An insulator's socket hangs on a steel ball that slides in from the front. This part keeps it in. Distances run back from the socket's axis, heights up from its floor.

- The ball's head, up to 33.3 mm across and 12.1 to 13.4 high, enters under a 16 mm roof when unlocked, then rises to a seat at 22 mm.
- The part works through a 7 mm high window in the back wall. It is 16 wide at 27.8 back and opens to 19 at the outer face, 32.5 back, which is 28 wide.
- Inside, a recess 23 wide reaches 24.8 mm back, then narrows to the window.
- Blocking height: at least 5.5 mm (IEC 60372).
- It must stay put both locked and open, and never fall out.
- Release by hook or pliers at 25 to 250 N.
- No line load; salt air for 30 years.
- 50,000 a year.

One bent strip can be bolt, spring and both stops. I form a W from 304 strip, 1.5 mm thick and 5.7 mm wide, on a multi-slide. The strip's width is the blocking height: a 12.1 mm head resting on it stands at 17.8 mm, above the 16 mm entry.

From the eye, two inner legs run forward to lobes 22.2 mm across, which fit the recess but cannot pass the 16 mm window. The outer legs return with humps 19.4 mm across. These must spring in 1.7 mm a side to pass, and that holds the clip locked. The tips turn outward to 21.4 mm and stop on the outer face. The eye, 5 mm inside, stays outside for a hook.

The model shows the legs as they sit in the socket. Each free leg must be bent 2° wider, so that it presses outward both locked and open. With that I estimate 50 to 70 N to unlock, to be tested, and 420 MPa in the legs. Annealed 304 would take a set, so the strip is half-hard, yielding at 760 MPa or more.

The model, in OpenSCAD:

```openscad
// Locking clip, in mm, its legs drawn as they sit in the socket; each free leg stands 2 degrees wider.
// The origin is on the strip's centre line at the back of the eye, at the strip's underside; x runs forward, z up.
// It lies 39.5 behind the socket's axis when locked and 63.6 behind it when open.

$fn = 96;

CLIP_T = 1.5;
CLIP_H = 5.7;
CLIP_EYE_R = 2.5;
CLIP_EYE_ANGLE = 258;
CLIP_TIP = 1.6;
// length of the straight, angle and inner radius of the bend after it
CLIP_LEG = [[1.5, -39, 2.5], [33.5, -220, 4], [2, 45, 2.5], [20, -53, 2], [1.5, 138, 2.5]];

// A pose on the centre line is [x, y, heading].
function normal(heading) = [-sin(heading), cos(heading)];

function straight(pose, length) =
    [pose.x + length * cos(pose[2]), pose.y + length * sin(pose[2]), pose[2]];

// Poses along an arc that leaves the given pose; positive angles turn left.
function bend(pose, radius, angle) =
    let (
        r = sign(angle) * radius,
        centre = [pose.x, pose.y] + r * normal(pose[2]),
        steps = ceil($fn * abs(angle) / 360)
    )
    [for (i = [0 : steps])
        let (heading = pose[2] + angle * i / steps, p = centre - r * normal(heading))
        [p.x, p.y, heading]];

function leg(pose, i = 0) =
    i == len(CLIP_LEG)
        ? [straight(pose, CLIP_TIP)]
        : let (
              part = CLIP_LEG[i],
              arc = bend(straight(pose, part[0]), part[2] + CLIP_T / 2, -part[1])
          )
          concat(arc, leg(arc[len(arc) - 1], i + 1));

module trace(path, line_width) {
    left = [for (p = path) [p.x, p.y] + line_width / 2 * normal(p[2])];
    right = [for (p = path) [p.x, p.y] - line_width / 2 * normal(p[2])];
    n = len(path);
    polygon(concat(left, [for (i = [n - 1 : -1 : 0]) right[i]]));
}

module half_clip() {
    eye = bend([0, 0, 90], CLIP_EYE_R + CLIP_T / 2, -CLIP_EYE_ANGLE / 2);
    trace(concat(eye, leg(eye[len(eye) - 1])), CLIP_T);
}

linear_extrude(height = CLIP_H)
    union() {
        half_clip();
        mirror([0, 1]) half_clip();
    }
```
